This part fixes a sealed brush motor to the rear face of a washing head's beam, with the motor's axis 32.5 mm behind that face and level with its middle, and helps a fan to cool it. The motor is 108 mm long behind its mounting face, fills a 50 mm square with its fins, and has a 26 mm pilot, a 12 mm shaft, four M4 threads on a 35 mm circle and a cable gland pointing down 100 mm behind that face; it gives 12 N m at peak and loses 60 W on 50 °C days. The 40 x 40 x 15 mm fan has holes 32 mm apart and blows along the motor from its closed end, the beam takes M5 nuts in two rows 20 mm apart, and a separate cover closes the top and the rear. The motor's lead ends in a 16 mm plug, the fan's in an 8 mm one.

Motor and fan face each other along one axis, which suggests a U: a base on the beam, one leg for the motor's face and one for the fan, 128.5 mm apart inside. A floor folded from the same blank closes the underside, so that with the cover the air has to pass the fins. It stops 22 mm short of the motor's leg, and the warm air leaves there.

Sheet of 3 mm 5052 is enough, because the torque acts in the plane of the leg: 12,000 / (3 x 42² / 6) = 14 MPa at its root. The pilot hole is open at the top by a 13 mm slot, so the motor drops in with its shaft in place; the narrow side left there needs testing at peak torque.

The fan's leg widens to 51 mm beyond the bend to close the duct's corners. Holes of 10 and 20 mm in the floor let the leads' plugs through, and four M5 screws hold the base.

The part in build123d (millimetres):

```python
"""Motor mount. x runs along the beam from the head's middle, y (U in the names) to the rear from the brush's axis, with the beam's rear face at y = 110, and z (V) up from the beam's middle. A U on the beam's rear face, with the gear head on one leg and the fan on the other. Its floor and the cover make a duct round the motor."""

from build123d import *

SIDES = (-1, 1)  # right, left
CLEAR = {3: 3.4, 4: 4.5, 5: 5.5, 6: 6.6, 8: 9}
PROFILE_W = 20
SLOT_PITCH = 20
SLOTS = (-SLOT_PITCH / 2, SLOT_PITCH / 2)
HEAD_BEAM_U = 100
BEAM_BACK = HEAD_BEAM_U + PROFILE_W / 2
MOTOR_U = 142.5
COUPLING_BORE = 12
MOTOR_X = 501.5
MOTOR_L = 108
MOTOR_PILOT = 26
MOTOR_PCD = 35
MOTOR_CAP = (34, 16)
MOTOR_SQUARE = 50
MOTOR_GLAND_X = MOTOR_X - MOTOR_L + MOTOR_CAP[1] / 2
MOUNT_T, MOUNT_R, MOUNT_W, MOUNT_FAN_X, MOUNT_SCREWS = 3, 4, 42, 370, (410, 485)
MOUNT_FLOOR_V, MOUNT_OUTLET, MOUNT_GLAND_HOLE = -27.5, 22, 20  # the floor closes the duct, but for an outlet at the gear head
FAN = (40, 15)
FAN_HOLES = 32
FAN_DUCT = 37
FAN_LEAD_HOLE = 10
FAN_CLEAR = 3.9
FAN_LEAD_X = MOUNT_FAN_X + MOUNT_T + FAN[1] / 2


def at(point, z_dir=(0, 0, 1), x_dir=None):
    return Plane(point, x_dir=x_dir, z_dir=z_dir).location


def outward(side, x, y, z):
    """A place whose z points away from the centre line and whose y points up."""
    return at((side * x, y, z), (side, 0, 0), (0, side, 0))


def bent(line, t, r):
    """Section of sheet t thick about a middle line, bent with the inside radius r."""
    line = [Vector(p) for p in line]
    ways = [(b - a).normalized() for a, b in zip(line, line[1:])]
    lefts = [Vector(-w.Y, w.X) for w in ways]
    mitres = [lefts[0], *((a + b) / (1 + a.dot(b)) for a, b in zip(lefts, lefts[1:])), lefts[-1]]
    skins = {s: [p + m * (s * t / 2) for p, m in zip(line, mitres)] for s in SIDES}
    with BuildSketch() as section:
        with BuildLine():
            Polyline(*skins[-1], *skins[1][::-1], close=True)
        make_face()
        for k in range(1, len(line) - 1):
            for s in SIDES:
                inside = ways[k - 1].cross(ways[k]).Z * s > 0
                fillet(section.vertices().sort_by_distance(skins[s][k])[0], r if inside else r + t)
    return section.sketch


FAN_SCREWS = [(a * FAN_HOLES / 2, b * FAN_HOLES / 2) for a in SIDES for b in SIDES]

m, half, ear = MOUNT_T / 2, MOTOR_SQUARE / 2, BEAM_BACK + 2 * MOUNT_T + MOUNT_R
top, root = MOTOR_U + half, MOUNT_FAN_X + MOUNT_T + MOUNT_R + m
with BuildPart() as mount:
    with BuildSketch():
        add(bent([(MOUNT_FAN_X + m, top), (MOUNT_FAN_X + m, BEAM_BACK + m), (MOTOR_X + m, BEAM_BACK + m), (MOTOR_X + m, top)], MOUNT_T, MOUNT_R))
    extrude(amount=MOUNT_W / 2, both=True)
    with BuildSketch(Plane.YZ.offset(root)):
        add(bent([(BEAM_BACK + m, 0), (BEAM_BACK + m, MOUNT_FLOOR_V), (top, MOUNT_FLOOR_V)], MOUNT_T, MOUNT_R))
    extrude(amount=MOTOR_X - MOUNT_OUTLET - root)
    with Locations((MOUNT_FAN_X, ear, 0)):  # beyond the bends, the fan's leg and the floor widen to close their corner
        Box(MOUNT_T, top - ear, MOTOR_SQUARE + 1, align=(Align.MIN, Align.MIN, Align.CENTER))
        with Locations((0, 0, MOUNT_FLOOR_V)):
            Box(root - MOUNT_FAN_X, top - ear, MOUNT_T, align=(Align.MIN, Align.MIN, Align.CENTER))
    with Locations(*[at((x, BEAM_BACK + m, v), (0, 1, 0)) for x in MOUNT_SCREWS for v in SLOTS]):
        Hole(CLEAR[5] / 2, MOUNT_T)
    with BuildSketch(Plane(outward(1, MOTOR_X, MOTOR_U, 0))):
        Circle(MOTOR_PILOT / 2 + 0.15)
        Rectangle(COUPLING_BORE + 1, MOUNT_W, align=(Align.CENTER, Align.MIN))  # the shaft comes in from above
        with PolarLocations(0, 2, 45, 180):
            SlotCenterToCenter(MOTOR_PCD, CLEAR[4])
    extrude(amount=MOUNT_T, mode=Mode.SUBTRACT)
    with Locations(outward(1, MOUNT_FAN_X + m, MOTOR_U, 0)):
        Hole(FAN_DUCT / 2 - 1, MOUNT_T)
        with Locations(*FAN_SCREWS):
            Hole(FAN_CLEAR / 2, MOUNT_T)
    for x, d in ((FAN_LEAD_X, FAN_LEAD_HOLE), (MOTOR_GLAND_X, MOUNT_GLAND_HOLE)):  # each lets its lead's plug pass
        with Locations((x, MOTOR_U, MOUNT_FLOOR_V)):
            Hole(d / 2, MOUNT_T)

result = mount.part
```
